- Mounts a camera crane's track gearbox on the carriage deck, and lets its pinion be set closer to the rack or further off, by up to about 1 mm.
- Datum: the pinion's axis; x along the rack, the rack toward −y.
- Gearbox: 80 mm pilot, 4 mm long; four M8 screws on a 156 mm circle, on the axes; flange 15 thick, reaching 95 mm out along x and y.
- Deck: flat, with a 10 mm dowel at (114, 0) and M10 threads at (−76, −76), (−76, 76) and (76, 76).
- A 40 mm strut is welded to the deck at (87, −58) and leans toward +x, +y.
- The rack pushes with up to 3 kN along x, and 1.1 kN away from itself.
- Two a year.

Slots and jack screws would do the setting, but turning the plate about the dowel needs neither. From 114 mm away, a small turn moves the pinion almost straight at the rack. The clamp holes are 13.5 mm for M10 screws, and that play gives just under 1 mm either way.

The worst moment about the dowel is 3 kN × 32 mm + 1.1 kN × 114 mm = 220 N m. Three screws at only 15 kN each hold about 1.1 kN m by friction.

The plate is 20 mm 6061, so the gearbox screws find 15 mm of thread. It is laser-cut, then pilot, threads and dowel hole are machined in one holding, since they fix the pinion's place. The corner by the strut is cut off at 45°, about 8 mm clear, which leaves a tab out to the dowel. Anodising protects it.

CAD program (build123d, mm):

```python
"""Track drive plate."""

import math
from build123d import *

CLEAR = {3: 3.4, 4: 4.5, 5: 5.5, 6: 6.6, 8: 9, 10: 11, 12: 13.5, 16: 17.5}
REAM_UNDER = 0.03
DOWEL_D = 10
ADJUSTER_PLATE = [(-98, -98), (4, -98), (88, -14), (130, -14), (130, 30), (98, 98), (-98, 98)]
ADJUSTER_T, ADJUSTER_PIN, ADJUSTER_CLAMPS = 20, (114, 0), [(-76, -76), (-76, 76), (76, 76)]
TRACK_GEARBOX_BOLT_R = 78
TRACK_GEARBOX_PILOT = 80


def polar(r, angle):
    return (r * math.cos(math.radians(angle)), r * math.sin(math.radians(angle)))


def circle_of(r, count, start=0):
    return [polar(r, start + 360 * k / count) for k in range(count)]


def drill(d, places, face=Plane.XY, depth=None):
    """Holes from a face of the piece being built, through all if no depth is given."""
    with Locations(face), Locations(*places):
        Hole(d / 2, depth)


def outline(points, radius=0):
    with BuildSketch(mode=Mode.PRIVATE) as sketch:
        Polygon(*points, align=None)
        if radius:
            fillet(sketch.vertices(), radius)
    return sketch.sketch


def plate(sketch, thickness):
    extrude(sketch, thickness, dir=(0, 0, 1))


TRACK_GEARBOX_HOLES = circle_of(TRACK_GEARBOX_BOLT_R, 4)

with BuildPart() as adjuster:
    plate(outline(ADJUSTER_PLATE, 12), ADJUSTER_T)
    drill(TRACK_GEARBOX_PILOT, [(0, 0)])
    drill(8, TRACK_GEARBOX_HOLES)
    drill(DOWEL_D + REAM_UNDER, [ADJUSTER_PIN])
    drill(CLEAR[12], ADJUSTER_CLAMPS)

result = adjuster.part
```
